- Fixed body of a pneumatic table that turns a tooling disc in 120° steps; 600 a year.
- Datum: centre of the underside, y rearward, z up.
- Two outer race wires lie in corners at 167.8 mm diameter, z 65.1 and 70.9. The disc's seal runs on z 74 at 172 mm.
- Two racks with 40 mm seals run along y at x ±40, z 33.
- A 50 mm pinion turns in the centre, on a post with an 80 × 4.5 mm foot.
- Lock bolts at y −55 and +51: 12 mm stems, 25 mm pistons, 6 mm stroke. A 146 mm yoke, 28 mm wide at the bolts and 50 mm in the middle, joins them below.
- 6 mm valve rods at x ±8.5, y 69 work three ball checks, fitted from the rear.
- Front and rear plates distribute air at up to 8 bar.
- Loads: 6,000 N sideways or 300 Nm tilting; 1,887 N across each bolt.
- Base: 155 mm square, M6 from above or M8 from below.
- Room: 200 × 200 mm. Dust and splashes.

Bearing, racks, bolts and air lines must lie true to each other, so I mill them into one block of 6061-T6, 180 mm square, turn the collar and race groove on it, and anodise it. A casting would need a tool, and its pores could join the air lanes.

The bolts lie on the centre line between the racks. That leaves 7.5 mm of metal between a 25 mm bolt cylinder and a 40 mm rack bore. Four 3 mm lanes run straight from end to end outside the rack bores, with about 7 mm of metal between, and the end plates lead the air between them and the cylinders.

The bolt cylinders open upward, with 30 mm seats for their caps from z 47. The yoke has its own channel in the underside.

A collar rising to z 74 holds the race groove, while the corners stop at 60.5. Its cone ends 3 mm short of the 11 mm counterbores, so the M6 heads can be reached. The 6.75 mm hole below them passes an M6 screw and is also the core of the M8 thread.

The part in build123d (millimetres):

```python
"""Housing."""

from math import cos, radians, sin, tan
from build123d import *

M5 = (5, 0.8)
M6 = (6, 1)
M8 = (8, 1.25)
EDGE = 0.5
PRESS = 0.02
SIDE, CORNER_H, COLLAR_H, COLLAR_D = 180, 60.5, 74, 175
COLLAR_FOOT_D = COLLAR_D + 2 * (COLLAR_H - CORNER_H)
MOUNT_SQUARE, MOUNT_HEAD_D, MOUNT_HEAD_DEPTH = 155, 11, 6.5
MOUNT_TAP, CENTRING_D, CENTRING_DEPTH = 12, 12, 2.6  # seats for 12 mm centring sleeves
RECESS_D, FLOOR, WELL_D = 164, 57.5, 52
CHANNEL_L, CHANNEL_W, CHANNEL_H, CHANNEL_R = 148, 30, 21.7, 8.5  # room for the yoke
GUIDE_Z = 1.5
GUIDE_H = 1.2
GUIDE_DEPTH = 1.5
PORT_W = 146
PORT_T = 14
PORT_LOW = 4.5
PORT_HIGH = 56
PORT_DIP = 51
DIP_INNER, DIP_OUTER, DIP_R, PORT_R = 23, 34.5, 20, 8
POCKET_Y = PORT_T - SIDE / 2
VALVE = (-64.5, 18.5)
STEM_BORE = 6
PORT_SCREWS = [(s * x, z) for x, z in [(58.5, 49.2), (15.5, 27), (50, 10.6)] for s in (-1, 1)]
PORT_SCREW_TAP = 10
LOCK_SENSOR = (0, 13.5)
SENSOR_CLEAR = 8.5
REAR_SCREWS, REAR_SCREW_TAP = [(-62, 52), (62, 52), (-60, 8.5), (60, 8.5), (0, 20)], 12
RACK_X = 40
RACK_Z = 33
BORE_D = 40
BORES = [(-RACK_X, RACK_Z), (RACK_X, RACK_Z)]
BORE_SEAT_D, BORE_SEAT_DEPTH, LEAD_IN = 49, 1.5, 0.8  # O-ring 45 x 2
FRONT_LOCK_R = 55
REAR_LOCK_R = 51
GUIDE_D = 12
BOLTS = [(0, -FRONT_LOCK_R), (0, REAR_LOCK_R)]
CYLINDER_D, CYLINDER_FLOOR = 25, 27.5
GROOVE_W = 2.7
ROD_GROOVE_D, ROD_SEAL_Z = 16, 23.3
CAP_D = 30
CAP_Z = 47
CAP_T = 7
CAP_CLIP_GROOVE = (31.4, 1.3)
CAP_LEAD_L, CAP_LEAD_ANGLE = 1.2, 20  # lead-ins for the cap's O-ring, ISO 3601-2, with their edges brushed round
CAP_LEAD_D = CAP_D + 2 * CAP_LEAD_L * tan(radians(CAP_LEAD_ANGLE))
FLANGE_D, FLANGE_T, FLANGE_CIRCLE, FLANGE_TAP, FLANGE_PIN = 80, 4.5, 64, 9, (4, 10)
RACE_R = 81
RACE_Z = 68
RACE_W = 5.8
LANE_D = 3
FEED_D = 2.5
SEAT, VALVE_SEAT_D = (6.2, 1.15), 14  # O-rings 3 x 1.5 and 11 x 1.5
LANES = {"A": (67, 42.7), "B": (67, 22.2), "X": (-67, 42.7), "Y": VALVE}  # from end to end of the housing
FRONT_FEEDS = {"A": (9, 44.5), "B": (7.5, 28.6), "Y": (-7.5, 28.6)}  # into the front bolt's cylinder, beyond the travel of its seals
REAR_FEEDS = {"A": (0, 44.8), "B": (0, 28.6)}  # into the rear bolt's cylinder
ROD_X = 8.5
ROD_Y = 69
ROD_BORE_TOP = 54
RODS = [(ROD_X, ROD_Y), (-ROD_X, ROD_Y)]
CHECKS, WAIST_LINK = {"A": (ROD_X, 44.5), "X": (ROD_X, 34), "Y": (-ROD_X, 34)}, (-ROD_X, 42.4)
CHECK_D = 5.6
CHECK_DEPTH = 15.2
THROAT_D = 3.6
CHECK_SEAT_D = 8.6


def circle(diameter, count, start=0):
    """Places evenly spaced on a circle."""
    angles = [radians(start + 360 * i / count) for i in range(count)]
    return [(diameter / 2 * cos(a), diameter / 2 * sin(a)) for a in angles]


MOUNTS = [(x * MOUNT_SQUARE / 2, y * MOUNT_SQUARE / 2) for x, y in [(-1, -1), (1, -1), (1, 1), (-1, 1)]]
FLANGE_SCREWS, FLANGE_PINS = circle(FLANGE_CIRCLE, 4, 45), circle(FLANGE_CIRCLE, 1)
PORT_LINKS = [LANES["A"], LANES["B"], LANES["X"], FRONT_FEEDS["A"], FRONT_FEEDS["B"]]
PORT_TAPPED_LINKS = [FRONT_FEEDS["Y"]]
FRONT_SEATS, REAR_SEATS = PORT_LINKS + PORT_TAPPED_LINKS, [*LANES.values(), *REAR_FEEDS.values(), WAIST_LINK]
UP, DOWN = (Align.CENTER, Align.CENTER, Align.MIN), (Align.CENTER, Align.CENTER, Align.MAX)


def above(places, z=0):
    return [Pos(x, y, z) for x, y in places]


def below(places, z=0):
    return [Pos(x, y, z) * Rot(X=180) for x, y in places]


def front(places, y):
    return [Pos(x, y, z) * Rot(X=90) for x, z in places]


def rear(places, y=SIDE / 2):
    return [Pos(x, y, z) * Rot(X=-90) for x, z in places]


def feed_depth(x, y):
    """From an end face at y until a feed hole at x has broken fully into its bolt's cylinder."""
    return abs(y) - (REAR_LOCK_R if y > 0 else FRONT_LOCK_R) - ((CYLINDER_D / 2) ** 2 - (abs(x) + FEED_D / 2) ** 2) ** 0.5 + EDGE


def core(thread):
    return round((thread[0] - thread[1]) * 20) / 20


def bore(diameter, depth):
    Cylinder(diameter / 2, depth, align=DOWN, mode=Mode.SUBTRACT)


def sink(diameter, hole, angle=90):
    Cone(hole / 2, diameter / 2, (diameter - hole) / 2 / tan(radians(angle / 2)), align=DOWN, mode=Mode.SUBTRACT)


def tapped(thread, depth):
    bore(thread[0], depth)
    bore(core(thread), depth + 2 * thread[1])


def reamed(diameter, depth):
    bore(diameter, depth)
    bore(round(diameter - 0.2, 1), depth + 0.6)


def section(profile):
    """Half section of a round piece from (diameter, z) corners."""
    with BuildSketch(Plane.XZ) as half:
        with BuildLine():
            Polyline([(d / 2, z) for d, z in profile], close=True)
        make_face()
    return half.sketch


def band(inner, outer, z, width):
    return [(inner, z), (outer, z), (outer, z + width), (inner, z + width)]


def port_outline(gap=0):
    half = [(PORT_W / 2, PORT_LOW, PORT_R), (PORT_W / 2, PORT_HIGH, PORT_R), (DIP_OUTER, PORT_HIGH, DIP_R), (DIP_INNER, PORT_DIP, DIP_R)]
    corners = half + [(-x, z, r) for x, z, r in reversed(half)]
    with BuildSketch() as outline:
        Polygon([(x, z) for x, z, _ in corners], align=None)
        for x, z, r in corners:
            fillet(outline.vertices().sort_by_distance((x, z, 0))[0], r)
        if gap:
            offset(amount=-gap)
    return outline.sketch


def channel_outline(grow=0):
    with BuildSketch() as outline:
        RectangleRounded(CHANNEL_W + 2 * grow, CHANNEL_L + 2 * grow, CHANNEL_R + grow)
    return outline.sketch


COLLAR_PROFILE = [(COLLAR_D, COLLAR_H), (COLLAR_FOOT_D, CORNER_H), (1.5 * SIDE, CORNER_H), (1.5 * SIDE, COLLAR_H)]
RECESS_PROFILE = [(RECESS_D + 2 * EDGE, COLLAR_H), (RECESS_D, COLLAR_H - EDGE), (RECESS_D, FLOOR), (0, FLOOR), (0, COLLAR_H)]
CAP_LEADS = above(BOLTS, FLOOR) + above(BOLTS, CAP_Z + CAP_T)  # the O-ring is squeezed at the mouth, and again under the circlip groove

with BuildPart() as housing:
    Box(SIDE, SIDE, COLLAR_H, align=UP)
    chamfer(housing.edges().filter_by(Axis.Z), EDGE)
    for profile in COLLAR_PROFILE, RECESS_PROFILE, band(0, 2 * RACE_R + RACE_W, RACE_Z - RACE_W / 2, RACE_W):
        revolve(section(profile), Axis.Z, mode=Mode.SUBTRACT)
    Hole(WELL_D / 2)
    with Locations(above(MOUNTS, CORNER_H)):
        bore(MOUNT_HEAD_D, MOUNT_HEAD_DEPTH)
        bore(core(M8), CORNER_H)
    with Locations(below(MOUNTS)):
        bore(M8[0], MOUNT_TAP)
        bore(CENTRING_D, CENTRING_DEPTH)

    # Underside: flange seat, yoke channel and cover guides
    Cylinder(FLANGE_D / 2, FLANGE_T, align=UP, mode=Mode.SUBTRACT)
    extrude(channel_outline(), CHANNEL_H, mode=Mode.SUBTRACT)
    extrude(Pos(Z=GUIDE_Z) * channel_outline(GUIDE_DEPTH), GUIDE_H, mode=Mode.SUBTRACT)
    with Locations(below(FLANGE_SCREWS, FLANGE_T)):
        tapped(M5, FLANGE_TAP)
    with Locations(below(FLANGE_PINS)):
        reamed(FLANGE_PIN[0] - PRESS, FLANGE_PIN[1])

    # Cylinders of the lock bolts
    with Locations(above(BOLTS, FLOOR)):
        bore(GUIDE_D, FLOOR)
        bore(CYLINDER_D, FLOOR - CYLINDER_FLOOR)
        bore(CAP_D, FLOOR - CAP_Z)
    with Locations(CAP_LEADS):
        sink(CAP_LEAD_D, CAP_D, 2 * CAP_LEAD_ANGLE)
    with Locations(above(BOLTS, CAP_Z)):
        sink(CYLINDER_D + 2 * LEAD_IN, CYLINDER_D)
    with Locations(below(BOLTS, CAP_Z + CAP_T)):
        bore(*CAP_CLIP_GROOVE)
    with Locations(below(BOLTS, ROD_SEAL_Z)):
        bore(ROD_GROOVE_D, GROOVE_W)

    # Sequence valves
    with Locations(below(RODS, CHANNEL_H)):
        reamed(STEM_BORE, ROD_BORE_TOP - CHANNEL_H)
        sink(STEM_BORE + 2 * EDGE, STEM_BORE)
    with Locations(rear(CHECKS.values())):
        bore(CHECK_SEAT_D, SEAT[1])
        bore(CHECK_D, CHECK_DEPTH)
        bore(THROAT_D, SIDE / 2 - ROD_Y)
    with Locations(rear([WAIST_LINK])):
        bore(FEED_D, SIDE / 2 - ROD_Y)

    # Rear face: rack bores and air lanes
    with Locations(rear(BORES)):
        bore(BORE_D, SIDE)
        bore(BORE_SEAT_D, BORE_SEAT_DEPTH)
    with Locations(rear(BORES, SIDE / 2 - BORE_SEAT_DEPTH)):
        sink(BORE_D + 2 * LEAD_IN, BORE_D)
    with Locations(rear(LANES.values())):
        bore(LANE_D, SIDE)
    with Locations(rear(REAR_SCREWS)):
        tapped(M6, REAR_SCREW_TAP)

    # Front face: pocket of the port plate
    extrude(Plane.XZ.offset(SIDE / 2) * port_outline(), PORT_T, dir=(0, 1, 0), mode=Mode.SUBTRACT)
    with Locations(front(PORT_SCREWS, POCKET_Y)):
        tapped(M6, PORT_SCREW_TAP)
    with Locations(front([LOCK_SENSOR], POCKET_Y)):
        bore(SENSOR_CLEAR, CHANNEL_W / 2)
    with Locations(front(FRONT_SEATS, POCKET_Y) + rear(REAR_SEATS)):
        bore(*SEAT)
    with Locations(front([VALVE], POCKET_Y)):
        bore(VALVE_SEAT_D, SEAT[1])
    for place in front(FRONT_FEEDS.values(), POCKET_Y) + rear(REAR_FEEDS.values()):
        with Locations(place):
            bore(FEED_D, feed_depth(place.position.X, place.position.Y))

result = housing.part
```
